A spring balancer hangs beside the elbow of a robot's lower arm. Please design the stub that carries it.

Measure everything outward from the machined face of the arm's ear:
- The face is 133 mm across, with a bearing bore of 85 mm in its middle and six M10 threads, 19 mm deep, on a 108 mm circle. The elbow shaft ends 10 mm inside the bore.
- The balancer's eye holds a spherical roller bearing, 30 x 62 x 25, centred at 142.5 mm. The eye's inner face is at 125.2 mm. A plastic thrust washer, 46.4 x 70 x 3, runs just before it.
- A KM6 nut (M30 x 1.5) holds the bearing. The cap leaves room up to 166 mm.

The balancer pulls across the stub with up to 17.2 kN, at every stroke of the arm. The ear gives no backing for a press. One per robot, 1,000 a year; outdoor-grade protection against washing water.

The pull sits 142.5 mm off the ear, so this is a short cantilever. I turn it in one piece from tempered 42CrMo4, with the journal ground and the outside painted.

A 132 mm flange, 14 mm thick, takes the six M10 screws. A 5 mm spigot centres it in the bearing bore and stays 5 mm clear of the shaft. The ear sees 17,200 × 0.1425 = 2,450 N m, about 15 kN on the most loaded screw.

The post is 80 mm thick, which leaves 6 mm beside the screw heads. At the flange it bends at 44 MPa. Its end face at 122 mm backs the thrust washer, which a 46 mm collar centres.

The 30 mm journal is the weakest place: 17,200 × 12.5 mm gives 81 MPa at its root, modest for this steel. It is ground to 29.99 mm, so the bearing slides on by hand and the nut clamps it.

CAD program (build123d, mm):

```python
"""Balancer trunnion."""

import math
from collections import namedtuple
from build123d import *

BALANCER_Y = 300
LEAD_IN = 1
BEARING_FIT = 0.01
SLIP = 0.04
PITCH = {3: 0.5, 4: 0.7, 5: 0.8, 6: 1, 8: 1.25, 10: 1.5, 12: 1.75, 16: 2, 20: 2.5, 24: 3, 36: 2}
CLEARANCE = {3: 3.4, 4: 4.5, 5: 5.5, 6: 6.6, 8: 9, 10: 11, 12: 13.5, 16: 17.5, 20: 22}
ABOVE, BELOW = (Align.CENTER, Align.CENTER, Align.MIN), (Align.CENTER, Align.CENTER, Align.MAX)


def polar(radius, angle):
    return radius * math.cos(math.radians(angle)), radius * math.sin(math.radians(angle))


def spots(place, points):
    return [place * Pos(*point) for point in points]


def circle_of(place, d, count, start=0):
    return spots(place, [polar(d / 2, start + 360 * k / count) for k in range(count)])


Seat = namedtuple("Seat", "name place d depth inner fit island", defaults=(0, False, False))
Flat = namedtuple("Flat", "name place length width depth")
Holes = namedtuple("Holes", "name places d depth kind spot", defaults=("drill", None))
Turned = namedtuple("Turned", "start steps low_bores high_bores", defaults=((), ()))
EDGE_BREAK = 0.5
SUNK_HEAD = 26.9
Bearing = namedtuple("Bearing", "bore d width")
EYE_BEARING = Bearing(30, 62, 25)  # sealed spherical roller bearing 22206
ELBOW_BEARING = Bearing(50, 85, 26)  # tapered roller bearing 33110
EYE_NUT = Bearing(30, 45, 7)
NUT_PITCH, RELIEF, RELIEF_DEPTH = 1.5, 3, 1.2
EAR_OUT = 155
EAR_R = 70
TRUNNION_CIRCLE, TRUNNION_SCREWS, TRUNNION_FLANGE = 108, 6, 14
EYE_WIDTH = 40
EYE_OFFSET = 23
EYE_LIP = 5
PIN_COLLAR = 46
THRUST_WASHER = Bearing(46.4, 70, 3)


def profile(points, plane=Plane.XZ):
    """A polygon through (a, b) or (a, b, corner radius)."""
    with BuildSketch() as sketch:
        with BuildLine():
            Polyline([p[:2] for p in points], close=True)
        make_face()
        for a, b, radius in (p for p in points if len(p) == 3):
            fillet(sketch.vertices().sort_by_distance((a, b, 0))[0], radius)
    return plane * sketch.face()


def tap_drill(d):
    return round(d - PITCH[d] + 0.01, 1)


def drilled_depth(holes):
    return holes.depth + 4 * PITCH[holes.d] if holes.kind == "tap" else holes.depth


def machine(features):
    """Cuts seats, flats and holes from the part that is being built."""
    for f in features:
        if isinstance(f, Seat):
            r, inner, lead = f.d / 2, f.inner / 2 * f.island, LEAD_IN * f.fit
            outside = [(r, f.depth - lead), (r + lead, f.depth)] if lead and not f.island else [(r, f.depth)]
            inside = [(inner - lead, f.depth), (inner, f.depth - lead)] if lead and f.island else [(inner, f.depth)]
            revolve(profile([(inner, 0), (r, 0), *outside, *inside]).moved(f.place), Axis(f.place), mode=Mode.SUBTRACT)
        elif isinstance(f, Flat):
            with Locations(f.place):
                Box(f.length, f.width, f.depth, align=ABOVE, mode=Mode.SUBTRACT)
        else:
            with Locations(*f.places):
                Cylinder(f.d / 2, f.depth, align=BELOW, mode=Mode.SUBTRACT)
                if f.kind == "tap":
                    Cylinder(tap_drill(f.d) / 2, drilled_depth(f), align=BELOW, mode=Mode.SUBTRACT)
                if f.kind == "sunk":
                    Cone(f.d / 2, SUNK_HEAD / 2, (SUNK_HEAD - f.d) / 2, align=BELOW, mode=Mode.SUBTRACT)
                if f.spot:
                    Cylinder(f.spot[0] / 2, f.spot[1], align=ABOVE, mode=Mode.SUBTRACT)


def turned_outside(piece):
    """(radius, z) along a turned piece's outside, with its chamfers."""
    points, z = [], piece.start
    for k, (d, length, *thread) in enumerate(piece.steps):
        for end, other, way in ((z, k - 1, 1), (z + length, k + 1, -1)):
            drop = (d - (piece.steps[other][0] if 0 <= other < len(piece.steps) else 0)) / 2
            c = (RELIEF_DEPTH if thread else EDGE_BREAK) if drop > RELIEF_DEPTH + 0.4 else 0
            points += [(d / 2 - c, end), (d / 2, end + way * c)][::way] if c else [(d / 2, end)]
        z += length
    return points


def turned_inside(bores):
    """(radius, depth) along the bores of one end, with the mouth's chamfer."""
    points, depth = [], 0
    for d, deep, *_ in bores:
        points += [(d / 2, depth), (d / 2, deep)] if depth else [(d / 2 + EDGE_BREAK, 0), (d / 2, EDGE_BREAK), (d / 2, deep)]
        depth = deep
    return points


def turn(piece):
    """Revolves a turned piece's outside, and bores it from both ends."""
    outside = turned_outside(piece)
    low, high = outside[0][1], outside[-1][1]
    revolve(profile([(0, low), *outside, (0, high)]), Axis.Z)
    for bores, end, way in ((piece.low_bores, low, 1), (piece.high_bores, high, -1)):
        if bores:
            inside = [(r, end + way * depth) for r, depth in turned_inside(bores)]
            revolve(profile([(0, end), *inside, (0, inside[-1][1])]), Axis.Z, mode=Mode.SUBTRACT)


def nut_thread(d, length):
    return [(d - 2 * RELIEF_DEPTH, RELIEF), (d, length, NUT_PITCH)]


EYE_COLLAR = EYE_OFFSET - EYE_WIDTH / 2 + EYE_LIP


def eye_journal(fit):
    return [(PIN_COLLAR, THRUST_WASHER.width), (39, EYE_COLLAR - THRUST_WASHER.width), (EYE_BEARING.bore + fit, EYE_BEARING.width - RELIEF - 1), *nut_thread(EYE_NUT.bore, EYE_NUT.width + 3)]


TRUNNION = Turned(-5, [(ELBOW_BEARING.d - 2 * SLIP, 5), (2 * EAR_R - 8, TRUNNION_FLANGE), (80, BALANCER_Y - EYE_OFFSET - EAR_OUT - TRUNNION_FLANGE), *eye_journal(-BEARING_FIT)])
TRUNNION_HOLES = [Holes("screw holes", circle_of(Pos(0, 0, TRUNNION_FLANGE), TRUNNION_CIRCLE, TRUNNION_SCREWS), CLEARANCE[10], TRUNNION_FLANGE, "through")]
piece = TRUNNION
holes = TRUNNION_HOLES

with BuildPart() as p:
    turn(piece)
    machine(holes)

result = p.part
```
